A hand-driven screw presses this tool piece into soft tube to form SAE J533 flares, 90 degrees included and up to 19.5 mm across, on tubes of 4.76 to 15.88 mm with walls up to 0.9 mm. It must stay still on the tube while the screw turns, under up to 10 kN. Measured up from the screw's lower end, an 8 mm ball sits in a cup with its top at 0.85 mm; a 9 mm neck runs from 2.8 to 4.2 mm and holds a snap ring of 0.8 mm wire; the 10 mm journal ends at 7 mm, where an M12 thread begins. The ring must spread over the journal at assembly, then hold the piece against a pull of about 7 kN. On the return stroke the piece stops against a flat face, 19 mm across, with a 13.5 mm countersink in its middle. Yearly need: 50,000. Hardened steel can only be ground, and only outside.

The tube's wall slides along the working face as it opens, and the face must stay smooth, so I turn the cone from 16MnCr5, case harden it to about 58 HRC, grind the outside and chrome it. A 20 mm base covers the largest flare, and a 1 mm flat point enters the smallest bore, just under 3 mm.

Nothing inside can be ground, so the socket is a plain 10.2 mm drilled hole with 0.2 mm of play on the journal. The drill's 118 degree point seats the ball, leaving at least 3.1 mm of steel behind the face.

The groove is 11.8 mm in diameter, because the ring grows to 11.6 mm as it passes over the journal. A 0.3 mm chamfer on the groove's upper edge turns any pull into an inward push, which wedges the ring into the neck. End play is 0.43 mm. The flat back meets the return stop squarely, and at 20 mm overall length it stays clear of the screw's thread.

CAD program (CadQuery, mm):

```python
"""Cone. Its flat back meets the return stop and ends the return stroke.

Z runs up from the sharp apex, 0.5 below the flat point; the screw's lower end lies at SCREW_Z, 14.32.
"""

from math import radians, sin, sqrt, tan
import cadquery as cq

CONE_D, CONE_ANGLE, CONE_LEN, POINT_D, CONE_CHAMFER = 20, 90, 20.5, 1, 0.5
SOCKET_D, SEAT_Z, SEAT_ANGLE = 10.2, 6.5, 118  # the ball lies still in the drill's point
GROOVE_D, GROOVE_W = 11.8, 1  # the ring spreads into it as the journal passes
LOCK_CHAMFER = 0.3  # on the groove's upper edge: a pull on the cone wedges the ring shut in the neck
GROOVE_DROP = 0.3  # below the middle of the neck, for 0.4 of end play
BALL_D, CUP_R, CUP_D = 8, 4.1, 5  # the screw's cup is nearly the ball's own shape
RING_Z = 3.5
CONE_SLOPE = 1 / tan(radians(CONE_ANGLE / 2))
SEAT_SLOPE = 1 / tan(radians(SEAT_ANGLE / 2))
CUP_Z = CUP_R - sqrt(CUP_R ** 2 - CUP_D ** 2 / 4)
BALL_Z = SEAT_Z + BALL_D / 2 / sin(radians(SEAT_ANGLE / 2))
SCREW_Z = BALL_Z + BALL_D / 2 - CUP_Z  # the screw's end in the cone, bearing on the ball
GROOVE_Z = SCREW_Z + RING_Z - GROOVE_DROP

socket_r, point_z = SOCKET_D / 2, POINT_D / 2 * CONE_SLOPE
groove_bottom, groove_top = GROOVE_Z - GROOVE_W / 2, GROOVE_Z + GROOVE_W / 2
section = [
    (0, point_z),
    (POINT_D / 2, point_z),
    (CONE_D / 2, CONE_D / 2 * CONE_SLOPE),
    (CONE_D / 2, CONE_LEN - CONE_CHAMFER),
    (CONE_D / 2 - CONE_CHAMFER, CONE_LEN),
    (socket_r + CONE_CHAMFER, CONE_LEN),
    (socket_r, CONE_LEN - CONE_CHAMFER),
    (socket_r, groove_top + LOCK_CHAMFER),
    (socket_r + LOCK_CHAMFER, groove_top),
    (GROOVE_D / 2, groove_top),
    (GROOVE_D / 2, groove_bottom),
    (socket_r, groove_bottom),
    (socket_r, SEAT_Z + socket_r * SEAT_SLOPE),
    (0, SEAT_Z),
]
cone = cq.Workplane("XZ").polyline(section).close().revolve(360, (0, 0, 0), (0, 1, 0))

result = cone
```
